A tracked baggage robot has a servo wheel gear inside each rubber track, and this part holds it out from the track's inner side plate. Measured from the plate's outer face, the gear's flange seats 115 mm out; it is 100 across, with a pilot of 82 that reaches 10 back and six M5 clearance holes on 91. The plate is 8 thick, with an opening of 98.4 and four M5 threads on 112, at 45° to the horizontal. Behind the gear flange the servo runs 140 back through the plate. It is 60 square with rounded corners, has a brake lever reaching 40 from the axis, and goes in from the outside. From 60 outward a turning drum surrounds the part, and track lugs come in to a radius of 61. Peak torque is 170 N m and the track pulls with 2.4 kN, 120 out. Spray and grit; 80 a year.

The gear has to stand 115 mm off a plate while its motor passes back through the middle, so the natural shape is a tube with a flange at one end and a thick ring at the other. I turn it from 6061 tube. The body is 100 outside and 94 inside. In torsion, 170 N m over 2π × 48.5² × 3 mm³ gives under 4 N/mm². The track's pull, 2.4 kN × 120 mm = 288 N m if the mount bore it alone, gives 13. So the 3 mm wall is ample, and 11 mm remain to the lugs.

The outer ring is 16 thick, bored 82.05 for the gear's pilot, and takes six M5 threads 10 deep. That bore is the narrowest place, and the brake lever at 40 radius still passes. The foot is a flange of 122 × 6 with four clearance holes. A 98 spigot, 4 long, centres it in the plate. The torque puts 170 / 0.056 / 4 = 760 N on each foot screw, and the track's pull, if the mount bore it alone, 2.4 kN / 4 = 600 N. On the worst screws these stand at 45° to each other and make 1.26 kN. An M5 screw of grade 8.8 clamps with about 7 kN, whose friction at 0.15 holds only 1.05 kN, and the spigot has 0.2 mm of play all round, so the foot as drawn can creep. Before it is made, the flange needs eight clearance holes instead of four, evenly spaced on the same 112, and the plate eight threads to match. Then a screw sees at most 380 + 300 = 680 N, which clamping friction carries.

The model, in build123d:

```python
"""Motor mount."""

import math
from build123d import *

PITCH = {3: 0.5, 4: 0.7, 5: 0.8, 6: 1, 8: 1.25, 10: 1.5}
CLEAR = {3: 3.4, 4: 4.5, 5: 5.5, 6: 6.6, 8: 9, 10: 11}
LEAD_IN = 0.5
SLIP = 0.05
MOUNT_D, MOUNT_BORE, MOUNT_L, MOUNT_END, MOUNT_FLANGE, MOUNT_FLANGE_T, MOUNT_PCD, MOUNT_PILOT = 100, 94, 115, 10, 122, 6, 112, 98
GEAR_PILOT = 82
GEAR_PCD = 91
BELOW = (Align.CENTER, Align.CENTER, Align.MAX)
Z = Vector(0, 0, 1)


def facing(point, way, across=None):
    """A place whose z points along way."""
    return Plane(point, x_dir=across, z_dir=way).location


def polar(r, angle):
    return r * math.cos(math.radians(angle)), r * math.sin(math.radians(angle))


def bolt_circle(pcd, count, z=0, start=0, way=Z):
    return [facing((*polar(pcd / 2, start + 360 * k / count), z), way) for k in range(count)]


def drill(d, deep):
    Cylinder(d / 2, deep, align=BELOW, mode=Mode.SUBTRACT)


def tap(m, deep):
    """A blind thread, drilled three pitches deeper."""
    drill(m, deep)
    drill(m - PITCH[m], deep + 3 * PITCH[m])


def section(*corners):
    """The half section of a round piece from (diameter, z) corners; a third number chamfers that corner."""
    points, spots = [], [Vector(c[0] / 2, c[1]) for c in corners]
    for k, (corner, here) in enumerate(zip(corners, spots)):
        beside = (spots[k - 1], spots[(k + 1) % len(spots)])
        points += [here + (other - here).normalized() * corner[2] for other in beside] if len(corner) > 2 else [here]
    with BuildSketch(Plane.XZ) as half:
        Polygon(*points, align=None)
    return half.sketch


with BuildPart() as mount:
    revolve(section((MOUNT_BORE, -4), (MOUNT_PILOT, -4, LEAD_IN), (MOUNT_PILOT, 0), (MOUNT_FLANGE, 0, LEAD_IN), (MOUNT_FLANGE, MOUNT_FLANGE_T, LEAD_IN),
                    (MOUNT_D, MOUNT_FLANGE_T), (MOUNT_D, MOUNT_L, LEAD_IN), (GEAR_PILOT + SLIP, MOUNT_L, LEAD_IN),
                    (GEAR_PILOT + SLIP, MOUNT_L - MOUNT_END - 6), (MOUNT_BORE, MOUNT_L - MOUNT_END - 6)), Axis.Z)
    with Locations(*bolt_circle(MOUNT_PCD, 4, MOUNT_FLANGE_T, 45)):
        drill(CLEAR[5], MOUNT_FLANGE_T)
    with Locations(*bolt_circle(GEAR_PCD, 6, MOUNT_L)):
        tap(5, MOUNT_END)

result = mount.part
```
